- A coloured frame round the raised panel on a robot's shin. It only decorates, and carries no load.
- Datum: x ahead of the leg's axis, y from its middle, z from the floor.
- It sits in a flat-bottomed pocket of the shin's cover: floor at x 54, side walls at y ±38.2, top at z 458.2, upper corners of 20.2 mm radius, lower end at z 349.8.
- The raised panel stands inside the pocket: sides at y ±24.8, top at z 444.8, upper corners of 6.8 mm radius, front at x 74. Below z 401 its front slopes back, to x 59 at the pocket's lower end.
- The cover round the pocket lies at about x 59 to 66.
- Its colour must end in a clean line against the silver cover. Visitors' legs and bags brush past.
- Quantity: 40 a year.

A separate piece can be painted blue before it goes in, which gives the clean colour line without masking. At 40 a year I print it in resin and bond it into the pocket.

It is an arch open at the bottom, 76 mm wide and 108 mm high, with a band 13 mm wide. That leaves 0.2 mm to the pocket's wall and to the panel, for paint and adhesive.

The sides rise straight from the floor to x 64, about level with the cover above z 394. From there to x 74 the outer face slopes inward by 11 mm and leaves a 2 mm ridge beside the panel. Bags slide off this slope, where a square edge would catch them. Below z 394 the cover falls back, and sides that still rose to x 64 would stand up to 3.4 mm proud of it, a step that can catch a strap. So the slope starts lower there, within about 0.5 mm of the cover down to z 358: at x 60.2 near z 366. At the lower end it starts at x 58, about 1.4 mm deeper than the cover.

At the lower end the front is cut back along the panel's own slope, so that both run out together and the frame has no blunt feet. Only at their outer corners does the cover's edge stand up to 1.4 mm proud of the frame, and I sand that edge round before painting.

The part in CadQuery (millimetres):

```python
"""Shin accent."""

import cadquery as cq

FAR = 200
FLOOR, FOOT, TOP = 54, 64, 74  # x of its pocket, its foot and its top
HALF = 38  # half width
BOTTOM, HEAD = 350, 458  # z from and to
COVER_FALL = (394, 58)  # below this z the cover beside the frame falls back, and the slope starts lower, at this x at the lower end


def accent_plan(inset):
    """Seen from the front; it is open below."""
    head = HEAD - inset
    return (
        cq.Sketch()
        .push([(0, (BOTTOM + head) / 2)])
        .rect(2 * (HALF - inset), head - BOTTOM)
        .reset()
        .vertices(">Y")
        .fillet(20 - inset)
        .reset()
    )


def accent_ramp():
    """Runs panel and accent out at their lower end."""
    return (
        cq.Workplane("XZ")
        .polyline([(FLOOR + 5, BOTTOM - 1), (TOP + 1, BOTTOM - 1), (TOP + 1, BOTTOM + 55)])
        .close()
        .extrude(HALF + 1, both=True)
    )


def accent_flank(side):
    """Starts the outer slope lower where the cover falls back, so that the frame's side does not stand proud of it."""
    z, x = COVER_FALL
    way = (1, side * (TOP - FOOT) / 11, (x - FOOT) / (z - BOTTOM))  # as steep as the slope above
    plane = cq.Plane(origin=(FOOT, side * HALF, z), normal=way)
    return cq.Workplane(plane).rect(2 * FAR, 2 * FAR).extrude(FAR)


sections = [
    accent_plan(inset).moved(cq.Location(cq.Vector(0, 0, x)))
    for x, inset in ((FLOOR, 0), (FOOT, 0), (TOP, 11))
]

result = (
    cq.Workplane("YZ")
    .placeSketch(*sections)
    .loft(ruled=True)
    .cut(cq.Workplane("YZ").placeSketch(accent_plan(13)).extrude(FAR))
    .cut(accent_ramp())
    .cut(accent_flank(1))
    .cut(accent_flank(-1))
)
```
